- Front upright of a display cabinet's right side frame: carries the door's hinges and one front corner of each of two shelves.
- Stands 336 mm high between floor and top board. Heights are from its foot.
- The side runs back and outward, at 32° from straight back; the case's front is one upright plane, parallel to the door.
- Rails meet it at 45° in the frame: 23 wide, 12 thick, beaded inner edge, rebate 5 wide behind a 5 mm lip, for 2 mm glass.
- Shelves 6 thick, undersides at 107.85 and 221.85. Their ends stop 7.8 behind the outer face and slide in from the rear.
- Hinge leaves lie on the front plane, centred at 62.5 and 279.5. Their 2 × 8 screws are 8 above and below centre, 4.8 in from the outer corner.
- Loads: 5 N a shelf corner, about 2 N a hinge, 16 N along it when hung.
- 5,000 a year.

The forces are small; the angles shape this piece. It is maple, moulded in lengths to the rails' 23 × 12 mm section so that the bead runs on round the mitres. The front edge is bevelled at 32°, which gives a face 14.2 mm wide parallel to the door. The hinge leaves lie flat on it.

Two notches, 6.3 mm high and 4.5 mm deep, cross the back. They give the shelves 0.3 mm of play in height and at the end, stop 0.5 mm behind the glass and leave 7.5 mm of wood. They run right through, so the router cuts each in one pass.

The four hinge pilots, 1.4 mm wide and 7.5 mm deep, are drilled square to the bevel, not to the stile. In that direction the wood is about 15 mm deep, so they end well inside it.

The model, in FreeCAD:

```python
"""Hinge stile.

x runs down the stile from mid-height, so its foot is at x = 168 and its top at x = -168;
y runs in from the front edge, z out of the show face.
FLOOR, MIDDLE, DOOR_Z and HINGE_Z are heights from under the cabinet's pads, 14 below the stile's foot.
"""

import FreeCAD as App
import Part
from FreeCAD import Vector
from math import cos, radians, sin, sqrt, tan

CANT = 32
SIN, COS, TAN = sin(radians(CANT)), cos(radians(CANT)), tan(radians(CANT))
CASE_H = 336
PAD_T = 2
BASE_T = 12
FLOOR = PAD_T + BASE_T
MIDDLE = FLOOR + CASE_H / 2
FRAME_W, FRAME_T, FLAT, QUIRK, FRAME_BEAD = 23, 12, 18, 0.8, 1.4
LIP = 5  # in front of the glass
DOOR_H, DOOR_GAP = 330, 1.5
DOOR_Z = FLOOR + DOOR_GAP + DOOR_H / 2
BEVEL = FRAME_T * TAN
SHELF_T = 6
HOUSING = 4.5
FIT = 0.3
LEVEL = (CASE_H - 2 * SHELF_T) / 3
SHELF_AT = (LEVEL + SHELF_T) / 2
HINGE_PROUD = 1.7
HINGE_Z = (DOOR_Z - 104, DOOR_Z + 113)
HINGE_SCREW_X = 6.5
HINGE_SCREW_Z = 8
FINE_PILOT = 1.4
FINE_PILOT_L = 7.5

# along the stile, and down the bevel from the show face
HINGE_HOLES = [(MIDDLE - z - step, HINGE_PROUD - HINGE_SCREW_X) for z in HINGE_Z for step in (-HINGE_SCREW_Z, HINGE_SCREW_Z)]


def frame_section():
    """Across the stile, in (y, z), bevelled to the front."""
    between, (z0, z1, z2) = (FLAT + FRAME_W) / 2, [-QUIRK - k * FRAME_BEAD for k in range(3)]
    mid = FRAME_BEAD / sqrt(2)
    flats = Part.makePolygon([Vector(0, y, z) for y, z in [
        (FRAME_W, z2), (FRAME_W, -LIP), (FLAT, -LIP), (FLAT, -FRAME_T), (0, -FRAME_T),
        (BEVEL, 0), (FLAT, 0), (FLAT, z0), (between - FRAME_BEAD, z0)]])
    beads = [
        Part.Arc(Vector(0, between - FRAME_BEAD, z0),
                 Vector(0, between - FRAME_BEAD + mid, z1 + mid),
                 Vector(0, between, z1)),
        Part.LineSegment(Vector(0, between, z1), Vector(0, FRAME_W - FRAME_BEAD, z1)),
        Part.Arc(Vector(0, FRAME_W - FRAME_BEAD, z1),
                 Vector(0, FRAME_W - FRAME_BEAD + mid, z2 + mid),
                 Vector(0, FRAME_W, z2)),
    ]
    return Part.Face(Part.Wire(flats.Edges + [bead.toShape() for bead in beads]))


def mitred(length):
    """The section run along x, with 45 degree mitres that meet the outer edge at its ends."""
    end = length / 2 + FRAME_W
    triangle = Part.makePolygon([
        Vector(-end, -FRAME_W, -2 * FRAME_T),
        Vector(end, -FRAME_W, -2 * FRAME_T),
        Vector(0, length / 2, -2 * FRAME_T),
        Vector(-end, -FRAME_W, -2 * FRAME_T),
    ])
    mitres = Part.Face(triangle).extrude(Vector(0, 0, 4 * FRAME_T))
    bar = frame_section().translated(Vector(-end, 0, 0)).extrude(Vector(2 * end, 0, 0))
    return bar.common(mitres)


def side_stile():
    width = SHELF_T + FIT
    housings = [
        Part.makeBox(width, 2 * FRAME_W, HOUSING, Vector(x - width / 2, -FRAME_W, -FRAME_T))
        for x in (-SHELF_AT, SHELF_AT)
    ]
    return mitred(CASE_H).cut(housings)


pilots = [
    Part.makeCylinder(FINE_PILOT / 2, FINE_PILOT_L, Vector(x, BEVEL + d * SIN, d * COS), Vector(0, COS, -SIN))
    for x, d in HINGE_HOLES
]

result = side_stile().cut(pilots)
Part.show(result)
```
